- Job: carry a drone's flight controller on soft mounts, so that its motion sensors don't feel the rotors, which hover at 48 Hz.
- Flight controller: 70 × 44 mm flat base, 58 g, with cable sockets on all four sides. It sits in the middle of the part.
- Four gel mounts below, 8 mm across and 0.4 N/mm each. Their M3 studs point up, 6 mm long, at x ±42 and y ±14 mm from the middle.
- The controller and its carrier should bounce at less than half the hover frequency.
- Peak acceleration in flight is 24 m/s², so the controller pushes with 1.4 N.
- Sheltered inside the body, −20 to 45 °C.
- Needed: 50 a year.

With only 1.4 N to carry, stiffness comes easily and the bounce frequency matters more. The four mounts add up to 1.6 N/mm. A 2 mm aluminium plate of 96 × 42 mm weighs about 22 g. With the controller that makes 80 g, which bounces at √(1600 / 0.08) / 2π = 22.5 Hz, under half of 48.

A flat 6061-T6 blank cut by laser needs no tooling of its own and no bends. Its 96 mm length puts 6 mm between each hole's centre and the end, so the 8 mm mounts are fully covered. The width stays 1 mm inside the controller's edge on each long side, so nothing stands out below the sockets there.

The 3.4 mm holes clear the M3 studs. A 2 mm plate and a 2.4 mm nut use 4.4 of the 6 mm of stud. The controller is taped down, so the middle stays plain.

The part in CadQuery (millimetres):

```python
"""Controller plate."""

import cadquery as cq

SHEET = 2                                    # the plate's thickness
CLEAR = {2: 2.4, 3: 3.4, 4: 4.5}             # clearance holes


def four(x, y):
    return [(sx * x, sy * y) for sy in (-1, 1) for sx in (-1, 1)]


POWER_HOLES = four(42, 14)
PILOT = (70, 44, 15)                         # flight controller


plate = (
    cq.Workplane("XY")
    .rect(96, PILOT[1] - 2)
    .extrude(SHEET)
    .edges("|Z")
    .fillet(6)
    .faces(">Z")
    .workplane(origin=(0, 0, SHEET))
    .pushPoints(POWER_HOLES)
    .hole(CLEAR[3])
)

result = plate
```
